The frame of a 373 W vertical pump motor holds the stator 0.3 mm clear of the rotor and sheds an estimated 160 W to air blown down along it; 3,000 a year. In mm above its lower joint, the steel core (120.04 across) sits at 37 to 93, spigots of 117 and 121 enter 3 deep at 0 and 124, and three M5 tie bolts pass at radius 71 (59, 179, 299°) beneath end-shield lugs that reach radius 76. At 90° a 62 × 90 terminal box stands on a plane 78 from the axis, centred 52 up, with M4 screws at (±24.5, ±38.5), (±8, 8) and (19, −19) across and up from its centre and two 5.5 lead sleeves entering at (−6, −29); parts warm by 60 K, condensate gathers on the lower spigot, and starting torque is 3.1 N m.

Heat decides the metal. An aluminium frame would outgrow the steel core by 120 × 9×10⁻⁶ × 60 = 0.065 mm, more than the 0.04 mm press fit. Iron grows much as steel does, and sand casting it needs only patterns.

The core's seat and both spigot bores are cut in one chucking, to keep the air gap even. The 117 mm bore leaves a 1.5 mm shoulder that stops the core.

Fins reaching 77 mm from the axis run with the air. They taper 1° both ways from a parting across the middle, so the pattern draws from each half of the mould. The tie bolts run outside the barrel, beside three ribs, up to 16 mm wide, that carry the shield's lugs.

The box pad is solid, 18 mm deep at its middle, so the 12 mm screw drillings stay blind. The 24 mm lead hole opens below the core. A 4 mm drain, its lower edge level with the spigot's top, lets condensate out.

CAD program (build123d, mm):

```python
"""Motor frame, z up from its lower joint; but places on the box pad are (across, down) from its centre, and CORE_Z counts from SEAT_H below the joint."""

import math
from build123d import *

STOCK = 2.5
EDGE = 0.4  # the break on cut edges that a hand meets
PITCH = {2.5: 0.45, 4: 0.7, 5: 0.8, 6: 1}
RUN_OUT = 3  # drilled beyond a blind thread
SEAT_H = 44
SPIGOT_H = 3
TIES = TIE_R, TIE_COUNT, TIE_ANGLE = 71, 3, 59
FRAME_L, FRAME_D, FRAME_PARTING, FRAME_DRAFT = 124, 132, 60, 1
FIN_R, FIN_END, FIN_PITCH, FIN_FIRST, FINS = 77, 23, 11, 9, 9  # nine places follow each tie bolt
RIB_W, RIB_ANGLE, RIB_START = 16, -9.5, 4  # faced with the frame, the ribs carry the end shield's lugs
RIB_R = FIN_R + 0.5
RIB_TOP_R = RIB_R - (FRAME_L - FRAME_PARTING) * math.tan(math.radians(FRAME_DRAFT))
PLATE_PAD_ANGLE, PLATE_PAD = 139.5, (31, 99)
PAD_W, PAD_L, PAD_Y, PAD_Z, SHELF_R = 66, 93, 78, 52, 73.5
LOWER_BORE, UPPER_BORE, PAD_TAP = 117, 121, (4, 9)
DRAIN_D, DRAIN_ANGLE = 4, 270.5  # lets condensate off the lower spigot, between two fins
STATOR_D = 120
CORE_L = 56
CORE_Z = 109
LID_SCREWS = [(x, y) for x in (-24.5, 24.5) for y in (-38.5, 38.5)]
BOARD_Y = -8
STUD_PITCH = 16
BOARD_SCREWS, EARTH_SCREW, LEAD_HOLE = [(way * STUD_PITCH / 2, BOARD_Y) for way in (-1, 1)], (19, 19), (-6, 29)
PAD_SCREWS = [*LID_SCREWS, *BOARD_SCREWS, EARTH_SCREW]
LEAD_BORE = 24
UP, DOWN = (Align.CENTER, Align.CENTER, Align.MIN), (Align.CENTER, Align.CENTER, Align.MAX)


def outline(*corners, plane=Plane.XZ):
    """A closed profile through corners (u, v) or (u, v, radius); by default a half section (r, z)."""
    with BuildSketch(plane) as profile:
        with BuildLine():
            Polyline(*[c[:2] for c in corners], close=True)
        make_face()
        for u, v, radius in (c for c in corners if len(c) == 3):
            fillet(profile.vertices().sort_by_distance((u, v, 0))[0], radius)
    return profile.sketch


def polar(radius, angle):
    return radius * math.cos(math.radians(angle)), radius * math.sin(math.radians(angle))


def broken_rim(r, z):
    """(r, z) of a turned break between a face and a cast rim; it runs on past the skin."""
    return [(r - EDGE, z), (r + 1, z - EDGE - 1)]


def tapped(d, depth):
    """A blind tapped hole, down from its mouth."""
    with BuildPart() as hole:
        Cylinder(d / 2, depth, align=DOWN)
        Cylinder((d - PITCH[d]) / 2, depth + RUN_OUT, align=DOWN)
    return hole.part


def drawn_both_ways(section, low, high):
    """A part of the frame, drafted both ways from the parting across its middle."""
    with BuildPart() as feature:
        extrude(Pos(Z=FRAME_PARTING) * section, FRAME_PARTING - low, taper=FRAME_DRAFT)
        mirror(about=Plane.XY.offset(FRAME_PARTING), mode=Mode.REPLACE)
        extrude(Pos(Z=FRAME_PARTING) * section, high - FRAME_PARTING, taper=FRAME_DRAFT)
    return feature.part


def frame_casting():
    fin = outline((FRAME_D / 2 - 2, -3.2), (FIN_R, -2.3, 2), (FIN_R, 2.3, 2), (FRAME_D / 2 - 2, 3.2), plane=Plane.XY)
    angles = [TIE_ANGLE + 120 * third + FIN_FIRST + k * FIN_PITCH for third in range(3) for k in range(FINS)]
    with BuildSketch() as finned:
        Circle(FRAME_D / 2)
        add([Rot(Z=angle) * fin for angle in angles[5:]])
    with BuildSketch() as box_pad:
        Rectangle(PAD_W, PAD_Y + STOCK, align=(Align.CENTER, Align.MIN))
    with BuildSketch() as shelf:  # runs on from the pad to the fan, under three low fins
        add(box_pad.sketch)
        Circle(SHELF_R, mode=Mode.INTERSECT)
    with BuildSketch() as wide_ribs, PolarLocations(RIB_R, TIE_COUNT, TIE_ANGLE + RIB_ANGLE):
        RectangleRounded(20, RIB_W, 2, align=(Align.MAX, Align.CENTER))
    with BuildSketch() as plate_pad:
        Polygon((0, 0), *[polar(FIN_R + 0.15, PLATE_PAD_ANGLE + way * FIN_PITCH / 2) for way in (-1, 1)], align=None)
    with BuildPart() as casting:
        add(drawn_both_ways(finned.sketch, -STOCK, FRAME_L + STOCK))
        add([drawn_both_ways(section, PAD_Z, FRAME_L + STOCK) for section in (shelf.sketch, *[Rot(Z=angle) * fin for angle in angles[1:4]])])
        revolve(outline((0, -3), (FIN_R + 1, -3, FIN_END), (FIN_R + 1, FRAME_L + 3, FIN_END), (0, FRAME_L + 3)), Axis.Z, mode=Mode.INTERSECT)
        add(drawn_both_ways(wide_ribs.sketch, RIB_START, FRAME_L + STOCK))
        add(drawn_both_ways(plate_pad.sketch, *PLATE_PAD))
        add(drawn_both_ways(box_pad.sketch, PAD_Z - PAD_L / 2, PAD_Z + PAD_L / 2))
    return casting.part


def frame_bore():
    """(r, z) from the fan end: spigot seat, stator seat, shoulder, spigot seat."""
    high, low = (CORE_Z - SEAT_H + way * CORE_L / 2 for way in (1, -1))
    upper, seat, lower = UPPER_BORE / 2, STATOR_D / 2, LOWER_BORE / 2
    return [(upper + EDGE, FRAME_L), (upper, FRAME_L - EDGE), (upper, high + 2), (seat, high), (seat, low), (lower, low), (lower, EDGE), (lower + EDGE, 0)]


with BuildPart() as frame:
    add(frame_casting())
    revolve(outline(*frame_bore(), (100, 0), (100, FRAME_L), *broken_rim(RIB_TOP_R, FRAME_L)[::-1]), Axis.Z, mode=Mode.INTERSECT)
    with Locations(Location((0, PAD_Y, PAD_Z), (-90, 0, 0))):
        Box(PAD_W + 2, PAD_L + 2, 5, align=UP, mode=Mode.SUBTRACT)
        chamfer(frame.faces().sort_by(Axis.Y)[-1].edges(), EDGE)
        with Locations(PAD_SCREWS):
            add(tapped(*PAD_TAP), mode=Mode.SUBTRACT)
        with Locations(LEAD_HOLE):
            Hole(LEAD_BORE / 2, 25)
    with PolarLocations(FRAME_D / 2, 1, DRAIN_ANGLE), Locations(Location((0, 0, SPIGOT_H + DRAIN_D / 2), (0, 90, 0))):
        Hole(DRAIN_D / 2, 12)

result = frame.part
```
